- Fixed fitting at the top of a mast; it holds the upper plate of a screw-driven jaw and takes the screw's pull.
- Datum: the mast's axis, at the height of the jaw plate's centre.
- Mast: 20 mm pipe, lined to a 13 mm bore, ending at z = +19. It is cross-drilled 3.2 mm fore and aft at z = -13.
- A cap sits at z = +30, with a 20.2 mm spigot 7 mm long and a 12.7 mm plug that runs on down the pipe.
- Jaw hub: horizontal 18 mm spigot, 21.5 mm long, with its 19 mm shoulder 34 mm ahead of the axis. It mustn't turn.
- M4 rod, vertical, 27 mm ahead, through the hub. A thrust bearing 9 mm across rests at z = +12; a second one and its nut come up from below into the hub.
- The jaw's sliding part stops against this one at z = -21.
- Rod pull: 150 N. Five a year.

A stock pipe tee has the right pattern but neither the shoulder nor the bearing seat, and five a year won't pay for a mould. I print it in PA12 powder with the run upright, so that the pipe's bore comes out round.

The run is 25 mm outside and 20.5 mm inside. A 3 mm shoulder with a 13.2 mm hole stands on the ends of pipe and liner and lets the cap's plug through. The 150 N spreads over 177 mm², under 1 MPa on average, so the cross screw needn't carry it.

The branch is 23 mm round with an 18.2 mm socket, 22 mm deep. On top, a flat pad 14 mm wide rises to z = 12, because a round branch gives a thrust washer no seat. The rod passes in a 5 mm hole, opened to 9.5 mm below for the second bearing. A countersunk hole between rod and pipe takes the screw that keeps the hub from turning.

The part in CadQuery (millimetres):

```python
"""Upper tee."""

import cadquery as cq

WOOD_HEAD = 7
WOOD_FREE = 3.7
TAPPING_FREE = 3.2
LEAD_IN, EDGE = 0.5, 0.3
MAST_Y, ROD_Y = 30, 3
ROD_OFF = MAST_Y - ROD_Y
PIPE_TOP = 269
TEE_D = 25
TEE_BORE = 20.5
BRANCH_D, BRANCH_L = 23, 34
SOCKET_D = 18.2
UPPER_SOCKET = 22
SHOULDER_BORE, SHOULDER_T = 13.2, 3  # the upper tee stands on the pipe's end
UPPER_Z, UPPER_DOWN, UPPER_UP, UPPER_PAD_W, UPPER_PAD_Z, LOCK_SCREW_DOWN, HUB_SCREW_Y = 250, 21, 30, 14, 12, 13, 12.5
ROD_FREE = 5
THRUST_POCKET_D = 9.5


def tee_blank(down, up):
    """Run and branch in the pattern of a 20 mm pipe tee; printed, as its bores differ from a stock fitting's."""
    run = cq.Workplane("XY", origin=(0, 0, -down)).circle(TEE_D / 2).extrude(down + up)
    branch = cq.Workplane("XZ").circle(BRANCH_D / 2).extrude(BRANCH_L)
    return run.union(branch)


def tee_bores(down, up, socket_depth):
    """The pipe's bore and the branch's socket, with their lead-ins."""
    r = TEE_BORE / 2
    bore = (
        cq.Workplane("XZ")
        .polyline([(0, -down - 1), (r + LEAD_IN + 1, -down - 1), (r, LEAD_IN - down), (r, up - LEAD_IN), (r + LEAD_IN + 1, up + 1), (0, up + 1)])
        .close()
        .revolve(360, (0, 0, 0), (0, 1, 0))
    )
    r, floor = SOCKET_D / 2, socket_depth - BRANCH_L
    socket = (
        cq.Workplane("XY")
        .polyline([(0, -BRANCH_L - 1), (r + EDGE + 1, -BRANCH_L - 1), (r, EDGE - BRANCH_L), (r, floor), (0, floor)])
        .close()
        .revolve(360, (0, 0, 0), (0, 1, 0))
    )
    return bore.union(socket)


blank, bores = tee_blank(UPPER_DOWN, UPPER_UP), tee_bores(UPPER_DOWN, UPPER_UP, UPPER_SOCKET)

# seat of the upper thrust bearing
pad = (
    cq.Workplane("XY")
    .box(UPPER_PAD_W, BRANCH_L - EDGE, UPPER_PAD_Z, centered=(True, False, False))
    .edges("|Z")
    .fillet(2)
    .translate((0, EDGE - BRANCH_L, 0))
)

# shoulder
shoulder = (
    cq.Workplane("XY", origin=(0, 0, PIPE_TOP - UPPER_Z))
    .circle(TEE_BORE / 2)
    .circle(SHOULDER_BORE / 2)
    .extrude(SHOULDER_T)
)

thrust_pocket = cq.Workplane("XY", origin=(0, -ROD_OFF, 0)).circle(THRUST_POCKET_D / 2).extrude(-BRANCH_D)
lock_screw = cq.Workplane("XZ", origin=(0, 0, -LOCK_SCREW_DOWN)).circle(TAPPING_FREE / 2).extrude((TEE_D + 1) / 2, both=True)

tee = blank.union(pad).cut(bores).union(shoulder).cut(thrust_pocket).cut(lock_screw)

pad_top = cq.Workplane("XY", origin=(0, 0, UPPER_PAD_Z))
tee = tee.copyWorkplane(pad_top).pushPoints([(0, -ROD_OFF)]).hole(ROD_FREE)
tee = (
    tee.copyWorkplane(pad_top)
    .pushPoints([(0, HUB_SCREW_Y - MAST_Y)])
    .cskHole(WOOD_FREE, WOOD_HEAD, 90, depth=UPPER_PAD_Z)
)

result = tee
```
